A drone's stop button needs a seat at the front edge of its hub, between two horizontal plates whose inner faces are 30 mm apart. Both plates are 2.5 mm thick and have a round-ended slot of 14.4 x 4.4 mm, its long side parallel to the front edge and its middle 5 mm behind that edge. The button faces forward, midway between the plates. It has a 16 mm threaded body, an 18 mm flange and a 3 mm nut, 18 mm across flats; the thread is 15 mm long. A thumb presses it with up to 50 N. The front edge is 62 mm wide. One is made a year, for outdoor use.

The plates are bolted together anyway, so the holder can be trapped between them and needs no screws. It is a block 24 mm wide and 30 mm high with a tenon above and below. Each tenon is 14 x 4 mm and 2.2 mm long, so it ends 0.3 mm inside the plate's outer face. The button and its nut are fitted before the block goes between the plates, where a spanner for the nut has no room to turn; the block is held by its sides meanwhile. Once it is in, the plates above and below keep it from turning.

A thumb's 50 N puts less than 0.5 MPa of shear on the two tenons. The block is 8 mm thick, which leaves room on the 15 mm thread for the nut. The hole is 16.3 mm, with 3.9 mm of wall beside it.

For a single piece with tenons on two sides, printing in PA12 takes one step and no fixture, and the load is far below what nylon bears.

The model, in CadQuery:

```python
"""Button holder. Stands between the hub plates on two tenons; y is up and z points out at the front, from the block's front face, 1 mm behind the plates' front edge."""

import cadquery as cq

HUB_T = 2.5
CLAMP_H = 15
HUB_TOP = CLAMP_H + HUB_T
HOLDER_W, HOLDER_T, TENON_W, TENON_T = 24, 8, 14, 4
BUTTON_D = 16

block = (
    cq.Workplane("XY")
    .rect(HOLDER_W, 2 * CLAMP_H)
    .extrude(-HOLDER_T)
    .edges("|Z")
    .fillet(1)
)
tenons = (
    cq.Workplane("XZ")
    .center(0, -HOLDER_T / 2)
    .slot2D(TENON_W, TENON_T)
    .extrude(HUB_TOP - 0.3, both=True)
)
bore = cq.Workplane("XY").circle(BUTTON_D / 2 + 0.15).extrude(-HOLDER_T)

result = block.union(tenons).cut(bore)
```
